Five times a year we need a plate that joins a robot torso's hollow pedestal to a wooden stool seat. The datum is the middle of the seat; x is to the right, y forward.

The seat's top is flat and 294 mm square. Four M6 bolts go down through it at (±98, ±98), and nothing of them may stand above the plate. The pedestal's foot covers x ±42, y -14 to 58. It is held by 4.2 mm tapping screws from below at (±30, -3) and (±30, 47); the seat has pockets for their heads.

The supply cable leaves downward at (-70, -70) through a gland with an M16 x 1.5 thread, 8 mm long. A clip for a second lead needs a 3.5 mm tapping screw at (66, -101).

The torso weighs about 6 kg, and its arms can tip the plate with 14 N m. The plate stays visible, indoors.

The plate has to spread a tipping load, hide four bolt heads and hold a thread. Acetal sheet does all three without coating: it cuts cleanly on a router, takes a tapped thread and is white right through.

It is 226 mm square, which leaves 15 mm from the bolt centres to the edge, with 8 mm corner radii. The bolts on 196 mm centres see about 14 / 0.196 = 71 N a pair.

The thickness of 15 mm comes from the bolt heads. Their pockets are 11 mm wide and 8 deep, so the 6 mm high heads lie below the surface with 7 mm of plate under them. It also gives the gland's 8 mm thread its full length.

The pedestal screws pass through 4.6 mm holes. The clip's screw cuts its own thread in a 2.8 mm hole. The gland's hole is tapped on the drill press after routing. It is routed 16 - 1.5 = 14.5 mm wide. At 16 mm, the thread's full outside diameter, the tap would find nothing to cut and the gland would drop out.

The part in CadQuery (millimetres):

```python
"""Base plate."""

import cadquery as cq

PILOT = {2.2: 1.7, 2.9: 2.3, 3.5: 2.8, 4.2: 3.3}  # for tapping screws
CLEAR = {2: 2.3, 2.2: 2.5, 2.9: 3.2, 3: 3.4, 3.5: 3.9, 4: 4.5, 4.2: 4.6, 6: 6.6, 8: 8.4}
HEAD_ROOM = {2: 4.4, 2.2: 4.6, 2.9: 6.2, 3: 6.2, 3.5: 7.4, 4: 7.6, 4.2: 9, 6: 11}
BASE_W, BASE_T, BASE_BOLT, BASE_SINK = 226, 15, 98, 8
GLAND_AT = (-70, -70)
GLAND_THREAD = (16, 1.5, 8)
CLIP_AT = (66, -101)
CHEST_Y = 32
PEDESTAL_SCREWS = [(x, y) for x in (-30, 30) for y in (-35, 15)]

BASE_BOLTS = [(x * BASE_BOLT, y * BASE_BOLT) for x in (-1, 1) for y in (-1, 1)]
UNDER_PEDESTAL = [(x, y + CHEST_Y) for x, y in PEDESTAL_SCREWS]


def make_base_plate():
    return (
        cq.Workplane("XY")
        .box(BASE_W, BASE_W, BASE_T, centered=(True, True, False))
        .edges("|Z")
        .fillet(8)
        .faces(">Z")
        .workplane(origin=(0, 0, BASE_T))
        .pushPoints(BASE_BOLTS)
        .cboreHole(CLEAR[6], HEAD_ROOM[6], BASE_SINK)
        .pushPoints(UNDER_PEDESTAL)
        .hole(CLEAR[4.2])
        .pushPoints([CLIP_AT])
        .hole(PILOT[3.5])
        .pushPoints([GLAND_AT])
        .hole(GLAND_THREAD[0] - GLAND_THREAD[1])  # to be tapped: outside diameter less pitch
    )


result = make_base_plate()
```
